An electric gold melting furnace needs about 1,500 W from 220 V, drawing 8 A at most, from a winding on a ceramic tube of 73 mm outside diameter. The tube has a thread of 2 mm pitch and 0.8 mm height for 70 turns, from 6 to 146 mm above its lower end, and the winding is then bedded in refractory cement and runs at up to 1,200 °C. It is joined to two upright 2.5 mm rods of iron-chromium-aluminium alloy: one at 38.75 mm right of the tube's axis and 3 mm forward, with its top at 3 mm, the other at 53.75 mm right and 3 mm back, with its top at 143 mm, which is clamped far below and rises as it heats; 2,000 windings are needed a year, besides spares.

With the tube and thread given, the wire's thickness decides the power. Seventy turns of 232.5 mm make 16.3 m. In FeCrAl wire of 1 mm that is 1.45 × 16.3 / 0.785 = 30 ohms, or 7.3 A cold and about 1,540 W hot. Wire of 1.2 mm would have 21 ohms and draw 10.5 A; wire of 0.9 mm would give only about 1,250 W hot.

The surface load is 1,540 W on 512 cm², 3.0 W/cm². That is high and shortens the wire's life.

The wire is wound into the thread under tension. Each end finishes in a straight 9 mm tail that lies against its rod, long enough for a weld along the lap. The lower tail turns straight down. The upper one first runs 15 mm outward, and this arm bends when the long rod grows, so the weld is not pulled. Bends of 3 mm radius lead into both tails. Using the rods' own alloy keeps the welds uniform.

The model, in build123d:

```python
"""Heating coil. Each tail lies along its lead for the length of the weld; the upper one gives as the long lead grows."""

from build123d import *

BORE_R = 31.5
CHAMBER_WALL = 5
WIRE, TURNS, PITCH, TAIL_BEND, COIL_START = 1, 70, 2, 3, 6  # 16.3 m of FeCrAl: 30.2 ohms cold, 1540 W hot
LEAD_LAP = 9
LEAD_PITCH = 15
CHAMBER_R = BORE_R + CHAMBER_WALL
COIL_R = CHAMBER_R + WIRE / 2
COIL_END = COIL_START + TURNS * PITCH

with BuildLine() as path:
    turns = Helix(PITCH, TURNS * PITCH, COIL_R, center=(0, 0, COIL_START))
    foot = TangentArc(turns @ 0, turns @ 0 + (0, -TAIL_BEND, -TAIL_BEND), tangent=-(turns % 0))
    tail = Line(foot @ 1, foot @ 1 - (0, 0, LEAD_LAP))
    out = TangentArc(turns @ 1, turns @ 1 + (TAIL_BEND, TAIL_BEND, 0), tangent=turns % 1)
    corner = Vector(COIL_R + LEAD_PITCH, TAIL_BEND, COIL_END)
    FilletPolyline(out @ 1, corner, corner - (0, 0, TAIL_BEND + LEAD_LAP), radius=TAIL_BEND)
with BuildPart() as coil:
    with BuildSketch(Pos(tail @ 1)):
        Circle(WIRE / 2)
    sweep(path=path.wire())

result = coil.part
```
